Design the fixed rail that a recirculating ball carriage runs along. We need 50,000 a year.

Heights are from the bed, widths are centred.
- **Carriage:** takes a rail 20 mm wide and 17.5 mm high, with a neck up to 14.6 mm. Four rows of 3.969 mm balls press at 45 degrees, 13 loaded in each. Ball centres are 18.69 mm apart across and 7.49 mm in height, centred 13.5 mm up. It slides on from either end, and its seals wipe the top.
- **Bed:** three M5 threads at 60 mm pitch, for M5 x 16 socket screws with 6 to 8 mm engaged. Caps fit 9.5 mm holes. Side shoulder 2.5 to 4 mm high, corner radius up to 0.6 mm.
- **Length:** at least 168 mm, up to 20 mm past the first thread and 50 mm past the last.
- **Load:** 1,510 N a ball at rest. Indoors, greased.

Balls that press with up to 1,510 N each need a surface of about 60 HRC, while the screw seats should stay tough. I use 100Cr6, induction hardened only along the flanks.

The profile is constant, so it is cold drawn, sawn to 180 mm and drilled while soft. After hardening, the sides and raceways are form ground together.

- **Raceways:** 2.06 mm radius, 0.52 of the ball diameter. Flats beside each arc let the wheel run out.
- **Neck:** 13.4 mm, which clears the carriage by 0.6 mm a side and leaves 1.95 mm of wall beside the counterbores.
- **Screw seats:** 8.5 mm deep, leaving 9 mm under the head and 7 mm of thread in the bed. The 9.5 mm bore and 6 mm hole let the screw shift 0.5 mm each way.
- **Ends:** 15 mm before the first hole and 45 mm after the last. A 0.5 mm chamfer leads the balls and seals on.
- **Foot:** a 1.1 mm chamfer clears the shoulder's corner.

The part in build123d (millimetres):

```python
"""Rail."""

from math import isclose
from build123d import *

WIDTH = 20
HEIGHT = 17.5
LENGTH = 180
WAIST = 13.4
WAIST_FILLET = 0.5
FOOT_HEIGHT = 3.7  # top of the datum side that meets the bed's shoulder
FOOT_CHAMFER = 1.1  # clears the corner of that shoulder
RIDGE_Z = 13.5  # middle of the ridge between upper and lower raceway
RIDGE_LAND = 1.8
END_CHAMFER = 0.5  # lead-in for the carriage's seals and balls, all round each end
RACE_R = 2.06  # for 13 balls of 3.969 a row, at 4200 MPa under the static rating
RACE_SPAN = 18.8  # between the arcs' centres, across
RACE_RISE = 7.6  # between the arcs' centres, upward
GROOVE_R = 1.2
GROOVE_DEPTH = 0.4
GROOVE_SPAN = 9
HOLE_COUNT = 3
HOLE_PITCH = 60
FIRST_HOLE = 15
HOLE_D = 6
BORE_D = 9.5  # flat to its wall, so that the 8.5 head floats as far as the shank
BORE_DEPTH = 8.5
BORE_CHAMFER = 0.5
HOLE_CHAMFER = 0.3  # keeps burrs off the seat
HOLES_X = [FIRST_HOLE + i * HOLE_PITCH for i in range(HOLE_COUNT)]
RACES = [(side * RACE_SPAN / 2, RIDGE_Z + row * RACE_RISE / 2) for side in (-1, 1) for row in (-1, 1)]


def rail_section(stock=0):
    """The section; cold drawn, it has stock on top, underside, sides and raceways."""
    side, top, bottom = WIDTH / 2 + stock, HEIGHT + stock, -stock
    slope = side - WAIST / 2
    foot = FOOT_HEIGHT - stock
    ridge_low = RIDGE_Z - RIDGE_LAND / 2 + stock
    ridge_high = RIDGE_Z + RIDGE_LAND / 2 - stock
    top_edge = side - (top - ridge_high)
    with BuildSketch() as section:
        with BuildLine():
            Polyline(
                (0, bottom),
                (WIDTH / 2 - FOOT_CHAMFER - stock, bottom),
                (side, FOOT_CHAMFER + stock),
                (side, foot),
                (WAIST / 2, foot + slope),
                (WAIST / 2, ridge_low - slope),
                (side, ridge_low),
                (side, ridge_high),
                (top_edge, top),
                (0, top),
            )
            mirror(about=Plane.YZ)
        make_face()
        fillet([v for v in section.vertices() if isclose(abs(v.X), WAIST / 2)], WAIST_FILLET)
        with Locations(*RACES):
            Circle(RACE_R - stock, mode=Mode.SUBTRACT)
        with Locations((0, GROOVE_DEPTH - GROOVE_R)), GridLocations(GROOVE_SPAN, 0, 2, 1):
            Circle(GROOVE_R, mode=Mode.SUBTRACT)
    return section.sketch


with BuildPart() as rail:
    with BuildSketch(Plane.YZ):
        add(rail_section())
    extrude(amount=LENGTH)
    chamfer(rail.faces().filter_by(Axis.X).edges(), END_CHAMFER)
    with Locations(*[(x, 0, HEIGHT) for x in HOLES_X]):
        CounterBoreHole(HOLE_D / 2, BORE_D / 2, BORE_DEPTH)
    chamfer([mouth.edge() for mouth in rail.faces().sort_by(Axis.Z)[-1].inner_wires()], BORE_CHAMFER)
    chamfer(rail.edges().filter_by(GeomType.CIRCLE).group_by(Axis.Z)[0], HOLE_CHAMFER)

result = rail.part
```
